Drive enters a robot reducer at its output side through this central shaft. Heights are from the reducer's mid-plane, plus toward the motor.

- Two ball bearings, 17 mm bore: inner rings at +14 to +26 and -14 to -26, pressed on
- Pinion: pressed on from above, with its splined bore between +34 and +42.5 and a hub resting on the upper bearing. It must not slip or rattle.
- Motor gear: its hub has a JIS 15 x 10 x 1.25 spline, slides on by hand above the pinion and reaches up to +62
- Lock nut M12 x 1 and a tab washer that needs a 4 mm slot above that; shaft end at +69
- Discs with a 30 mm hole orbit by 1.5 mm between -12 and +12
- Torque: 13 N m at rating, 65 N m in an emergency stop, plus a side load from the motor gear that isn't known yet
- Speed: up to 3,990 rpm
- Quantity: 3,000 a year

One spline has to do two opposite jobs, so I hob it in two fits. Under the pinion the teeth are 0.02 mm oversize and left without a hard case, so they bed in as the pinion is pressed on. Above it they have 0.04 mm of play and are carburised, because the motor's hub slides there.

The shaft is turned from 16MnCr5 bar and its bearing seats are ground to 17.01 mm. Between the bearings it thickens to 22 mm. That gives both inner rings a 2.5 mm shoulder and still clears the orbiting discs by 2.5 mm.

Torque enters above the pinion and leaves at it, so the spline's 12 mm root carries it: 16 x 65/(π x 0.012³) = 192 MPa in an emergency stop. Where the teeth have no hard case, that still has to be tested. The 11.8 mm hob neck below takes bending from the motor gear, still to be checked. The tab washer's slot is 4 mm wide and keeps that width down to the end of the spline.

CAD program (CadQuery, mm):

```python
"""Input shaft."""

import math
import cadquery as cq

LEAD = 0.5  # lead-in of bores, seats and shaft ends
EDGE = 0.3  # broken edges
UNDERCUT_W, UNDERCUT_DEPTH = 1, 0.3  # round grinding relief at a shoulder
DRILL_POINT = 140
PRESSURE_ANGLE = 20
GEAR_Z = 34
PINION_W = 7.5
HUB_H = 1
SPLINE_MODULE, SPLINE_TEETH = 1.25, 10
SPLINE_D, SPLINE_ROOT_D = 14.75, 12
SPLINE_MAJOR_D = 15
SPLINE_SHIFT, SPLINE_THINNING = 1.05, 0.23  # together they give the standard's root and tooth thickness
SPLINE_GRIP = 0.02  # press fit under the pinion only, where the shaft has no case and beds in
STUB_PLAY = 0.04  # above the pinion, on teeth and tips: pinion and host's hub slide here by hand
INPUT_FOOT_Z = 34.5
NECK_D, NECK_R = 11.8, 1  # room for the hob to run out
CENTRE_D, CENTRE_MOUTH_D, CENTRE_DEPTH = 2, 4.25, 4.5  # centre hole DIN 332 A 2
BALL_BORE = 17
BALL_W = 12
JOURNAL_FIT = 0.01
INNER_Z = 14  # the faces toward the discs
BARREL_D = 22  # between the bearings
BALL_Z = INNER_Z + BALL_W
INPUT_NECK_Z = INPUT_FOOT_Z - 10
SEAT_TOP_Z = GEAR_Z + PINION_W + HUB_H
SPLINE_TOP_Z, SPLINE_LEAD, STUB_Z = 62, 0.8, 69
THREAD_D = 12
RELIEF_D = 10.5
RELIEF_W = 2
SLOT_W, SLOT_FLOOR = 4, 4.4  # for a tab washer MB1, ISO 2982-2
SLOT_L = STUB_Z - SPLINE_TOP_Z + SLOT_W / 2  # at full width down to the spline's shoulder


def polar(radius, degrees):
    return radius * math.cos(math.radians(degrees)), radius * math.sin(math.radians(degrees))


def broken(corners):
    """Corners (diameter, z) or (diameter, z, chamfer) of a closed half section, as points (radius, z)."""
    plain = [cq.Vector(c[0] / 2, c[1]) for c in corners]
    points = []
    for k, (corner, at) in enumerate(zip(corners, plain)):
        neighbours = (plain[k - 1], plain[(k + 1) % len(plain)])
        points += [at + (n - at).normalized() * corner[2] for n in neighbours] if len(corner) > 2 else [at]
    return [(p.x, p.y) for p in points]


def turned(*corners):
    return cq.Workplane("XZ").polyline(broken(corners)).close().revolve(360, (0, 0, 0), (0, 1, 0))


def centre_hole():
    cone = (CENTRE_MOUTH_D - CENTRE_D) / 2 / math.tan(math.radians(30))
    point = CENTRE_D / 2 / math.tan(math.radians(DRILL_POINT / 2))
    return turned((0, 0), (CENTRE_MOUTH_D, 0), (CENTRE_D, -cone), (CENTRE_D, -CENTRE_DEPTH), (0, -CENTRE_DEPTH - point))


def undercut(d, shoulder, way):
    """The relief of a ground seat that runs up (1) or down (-1) from its shoulder."""
    return (
        cq.Workplane("XZ")
        .pushPoints([(d / 2 - UNDERCUT_DEPTH + UNDERCUT_W, shoulder + way * UNDERCUT_W / 2)])
        .slot2D(2 * UNDERCUT_W, UNDERCUT_W)
        .revolve(360, (0, 0, 0), (0, 1, 0))
    )


def flank(module, teeth, shift, thinning, root_d, tip_d):
    """One side of an involute tooth from root to tip, as (radius, degrees from the tooth's middle)."""
    alpha = math.radians(PRESSURE_ANGLE)
    base = module * teeth / 2 * math.cos(alpha)
    at_base = (math.pi / 2 + 2 * shift * math.tan(alpha) - thinning / module) / teeth + math.tan(alpha) - alpha
    low = max(base, root_d / 2)
    radii = [low + (tip_d / 2 - low) * k / 4 for k in range(5)]
    return [(r, math.degrees(at_base - math.tan(math.acos(base / r)) + math.acos(base / r))) for r in radii]


def toothed(plane, module, teeth, shift, thinning, root_d, tip_d):
    """The outline of a gear or spline, with a tooth on +x, drawn on the given workplane."""
    side, pitch = flank(module, teeth, shift, thinning, root_d, tip_d), 360 / teeth
    if side[0][0] > root_d / 2:
        side = [(root_d / 2, side[0][1])] + side
    outline = plane.moveTo(*polar(root_d / 2, -side[0][1]))
    for middle in (k * pitch for k in range(teeth)):
        rising, falling = ([polar(r, middle + way * a) for r, a in side] for way in (-1, 1))
        outline = (
            outline.spline(rising[1:], includeCurrent=True)
            .threePointArc(polar(tip_d / 2, middle), falling[-1])
            .spline(falling[-2::-1], includeCurrent=True)
            .threePointArc(polar(root_d / 2, middle + pitch / 2), polar(root_d / 2, middle + pitch - side[0][1]))
        )
    return outline.close()


def spline_gaps(foot, top, play):
    """What the hob takes from a shaft."""
    blank = cq.Workplane("XY", origin=(0, 0, foot)).circle(SPLINE_MAJOR_D)
    return toothed(
        blank, SPLINE_MODULE, SPLINE_TEETH, SPLINE_SHIFT, SPLINE_THINNING + play, SPLINE_ROOT_D, SPLINE_MAJOR_D
    ).extrude(top - foot)


def rims(part, d):
    return part.edges("%CIRCLE").filter(lambda edge: math.isclose(2 * edge.radius(), d))


journal, seat, tips = BALL_BORE + JOURNAL_FIT, SPLINE_D + SPLINE_GRIP, SPLINE_D - STUB_PLAY
shaft = turned(
    (0, -BALL_Z), (journal, -BALL_Z, LEAD), (journal, -INNER_Z), (BARREL_D, -INNER_Z, EDGE),
    (BARREL_D, INNER_Z, EDGE), (journal, INNER_Z), (journal, INPUT_NECK_Z, LEAD), (NECK_D, INPUT_NECK_Z),
    (NECK_D, INPUT_FOOT_Z), (seat, INPUT_FOOT_Z), (seat, SEAT_TOP_Z), (tips, SEAT_TOP_Z), (tips, SPLINE_TOP_Z, SPLINE_LEAD),
    (RELIEF_D, SPLINE_TOP_Z), (RELIEF_D, SPLINE_TOP_Z + RELIEF_W), (THREAD_D, SPLINE_TOP_Z + RELIEF_W),
    (THREAD_D, STUB_Z, (THREAD_D - RELIEF_D) / 2), (0, STUB_Z))
shaft = rims(shaft, NECK_D).fillet(NECK_R)
for foot, top, play in ((INPUT_FOOT_Z, SEAT_TOP_Z, -SPLINE_GRIP), (SEAT_TOP_Z, SPLINE_TOP_Z, STUB_PLAY)):
    shaft = shaft.cut(spline_gaps(foot, top, play))
for side in (1, -1):
    shaft = shaft.cut(undercut(BALL_BORE, side * INNER_Z, side))
slot = (
    cq.Workplane("YZ", origin=(SLOT_FLOOR, 0, 0))
    .pushPoints([(0, STUB_Z)])
    .slot2D(2 * SLOT_L, SLOT_W, 90)
    .extrude(THREAD_D / 2)
)
shaft = (
    shaft.cut(slot)
    .cut(centre_hole().translate((0, 0, STUB_Z)))
    .cut(centre_hole().rotate((0, 0, 0), (1, 0, 0), 180).translate((0, 0, -BALL_Z)))
)

result = shaft
```
